A servo nods a reception robot's head, and this part passes its torque, 6 N m at the peak, to the side of the head's frame. Along the axis from the servo's mounting face, the 8 mm shaft runs from 4 to 18 mm. Its 3 mm wide key, with rounded ends, lies from 5.5 to 17.5 mm, and its top is 5.2 mm from the axis. The servo's support ends at 10 mm and has a 24 mm bore. The frame's side is a 2 mm sheet from 19 to 21 mm with a 20.2 mm opening and three M3 threads, evenly spaced on a 15 mm radius, one of them in line with the key when the head is level. The part goes in from outside, once the frame hangs in place, and must not creep along the shaft. Production is 600 a year.

Fitting from outside calls for a flanged sleeve: the flange stays outside the sheet and the body goes through it. Turned 6061-T6 aluminium is strong enough at the key. There 6 N m at 4.6 mm makes 1,300 N, and over the key's flat 9 mm, which stand 1.2 mm out of the shaft, that is about 120 MPa, less than half of yield.

The body is 20 mm across, so it centres in the sheet's opening and clears the support's bore by 2 mm. With the flange it is 18.5 mm long, and covers the whole key. The bore is reamed to 8.02 mm, and the broached keyway leaves 0.2 mm over the key.

The flange, 38 × 3 mm, has three 3.4 mm holes; each screw takes 6 / (3 × 0.015) = 133 N.

An M4 set screw stops creep. It sits 10 mm from the flange's outer face, in the open gap between support and sheet, where a key can reach it.

CAD program (CadQuery, mm):

```python
"""Tilt hub. Its keyway lies toward x.
z = 0 is the flange's outer face, 24 mm from the servo's mounting face, and z runs toward the servo.
CHEEK_X and TILT_SET_X count from the robot's middle, 31 mm from that mounting face on the servo's side."""

import cadquery as cq

CHEEK_X = 50
TRUNNION_SCREW_R = 15
SHEET = 2
KEY_W = 3
KEYWAY_TOP = 5.4
CHAMFER = 0.5
TILT_HUB, TILT_HUB_BORE = [(38, 3), (20, 18.5)], 8.02
TILT_SET_X = 45
CLEAR = {3: 3.4, 4: 4.5, 5: 5.5, 6: 6.6}

HUB_SET_Z = CHEEK_X + SHEET + TILT_HUB[0][1] - TILT_SET_X

(flange, flange_t), (body, length) = TILT_HUB

keyway = cq.Workplane("XY").box(KEYWAY_TOP, KEY_W, length, centered=(False, True, False))
screw_holes = (
    cq.Workplane("XY")
    .polarArray(TRUNNION_SCREW_R, 0, 360, 3)
    .circle(CLEAR[3] / 2)
    .extrude(flange_t)
)
set_hole = cq.Workplane("XZ", origin=(0, 0, HUB_SET_Z)).circle(4 / 2).extrude(-body / 2)

hub = (
    cq.Workplane("XY")
    .circle(flange / 2)
    .extrude(flange_t)
    .faces(">Z")
    .edges()
    .chamfer(CHAMFER)
    .union(cq.Workplane("XY").circle(body / 2).extrude(length))
    .cut(cq.Workplane("XY").circle(TILT_HUB_BORE / 2).extrude(length))
    .faces("<Z or >Z")
    .edges()
    .chamfer(CHAMFER)
    .cut(keyway)
    .cut(screw_holes)
    .cut(set_hole)
)

result = hub
```
